- Output bevel in the differentials of a model buggy: it takes drive from two planet bevels and turns an output stem.
- Datum: the point where the shafts' axes cross at 90°.
- Planets: 10 teeth, module 0.9, face 2.6 mm, pitch cone 32° to their axis.
- Stem: 5 mm, hardened, reaching to 3 mm from the datum. A loose 2 × 10 mm dowel crosses it at 5.95 mm and carries the torque. Nothing else keeps the dowel in.
- Behind the gear: a steel shim, its face 7.1 mm from the datum.
- Four screw pillars leave 17 mm across.
- Torque: up to 1.6 N·m, with shocks, in silicone oil.
- Six per car, 18,000 a year.

The planets' 32° cone fixes the ratio: 10 / tan 32° is 16 teeth. At module 0.9 the gear is 15.3 mm across its tips and clears the pillars.

It is metal injection moulded in 16MnCr5, then case hardened and blackened. At 18,000 a year a mould pays, and both the teeth and the slot draw along the axis.

The dowel lies in a slot 2.14 mm wide and 10.2 mm long, open at the back. The gear slides over the stem with the dowel already in place. The slot's ends then stop the dowel from sliding out, and the shim closes it behind. At 1.6 N·m each end of the dowel presses with about 210 N. Its round side meets the slot's flat wall along a line some 2.5 mm long, so the contact pressure is 0.418 × √(210 × 210,000 / (2.5 × 1)), or about 1,800 MPa. Steel hardened to about 60 HRC bears that, but soft steel would dent, so the slot needs the hardening as much as the teeth do. The slot's play lets the dowel skew by about 0.8°, so its ends touch first and must bed in before the load spreads along the line.

The back face lies 6.95 mm from the datum. That leaves 0.15 mm of play to the shim, so the gear turns freely.

The model, in CadQuery:

```python
"""Side gear."""

from math import acos, atan2, cos, hypot, pi, radians, sin, tan
import cadquery as cq

BACKLASH = 0.14
SIDE_TEETH, PLANET_TEETH, DIFF_MODULE = 16, 10, 0.9
CASE_IN = 7.1
END_PLAY = 0.15
DRIVE_PIN_Z = 5.95


def turned(profile):
    """Revolves (diameter, z) points about z."""
    points = [(0, profile[0][1]), *((d / 2, z) for d, z in profile), (0, profile[-1][1])]
    return cq.Workplane("XZ").polyline(points).close().revolve(360, (0, 0, 0), (0, 1, 0))


def tooth_gap(teeth, module, plane):
    """The gap between two involute teeth, about +x, with the pitch point at the plane's origin."""
    pitch, pressure = module * teeth / 2, radians(20)
    base, flank = pitch * cos(pressure), []
    for r in (pitch + k * module for k in (-1.25, -0.6, 0, 0.6, 1.2)):
        roll = acos(min(base / r, 1))
        angle = (pi / 2 + BACKLASH / module) / teeth - tan(pressure) + pressure + tan(roll) - roll
        flank.append((r * cos(angle) - pitch, r * sin(angle)))
    other = [(x, -y) for x, y in reversed(flank)]
    return cq.Workplane(plane).spline(flank).lineTo(*other[0]).spline(other).close()


def bevel_gear(teeth, mate, module, face, back):
    """A straight bevel gear on +z, with its apex at the origin."""
    cone, r, z = atan2(teeth, mate), module * teeth / 2, module * mate / 2
    toe = 1 - face / hypot(r, z)
    tip, root = [(2 * (r + k * module * cos(cone)), z - k * module * sin(cone)) for k in (0.9, -1.25)]
    body = turned([(toe * root[0], toe * root[1]), (toe * tip[0], toe * tip[1]), tip, (tip[0], back)])
    plane = cq.Plane(origin=(r, 0, z), xDir=(cos(cone), 0, -sin(cone)), normal=(sin(cone), 0, cos(cone)))
    heel = tooth_gap(teeth / cos(cone), module, plane).val()
    gap = cq.Workplane(obj=cq.Solid.makeLoft([heel.scale(k) for k in (toe - 0.1, 1.3)], True))
    for i in range(teeth):
        body = body.cut(gap.rotate((0, 0, 0), (0, 0, 1), 360 * i / teeth))
    return body


PIN_SLOT = (2 * 1.07, 2 * 5.1)  # keys the loose drive pin, and keeps it in
SLOT_FLOOR = DRIVE_PIN_Z - 1.1

gear = bevel_gear(SIDE_TEETH, PLANET_TEETH, DIFF_MODULE, 2.6, CASE_IN - END_PLAY)
gear = gear.cut(cq.Workplane("XY").circle(5.1 / 2).extrude(CASE_IN))
gear = gear.cut(cq.Workplane("XY", origin=(0, 0, SLOT_FLOOR)).rect(*PIN_SLOT).extrude(CASE_IN - SLOT_FLOOR))

result = gear
```
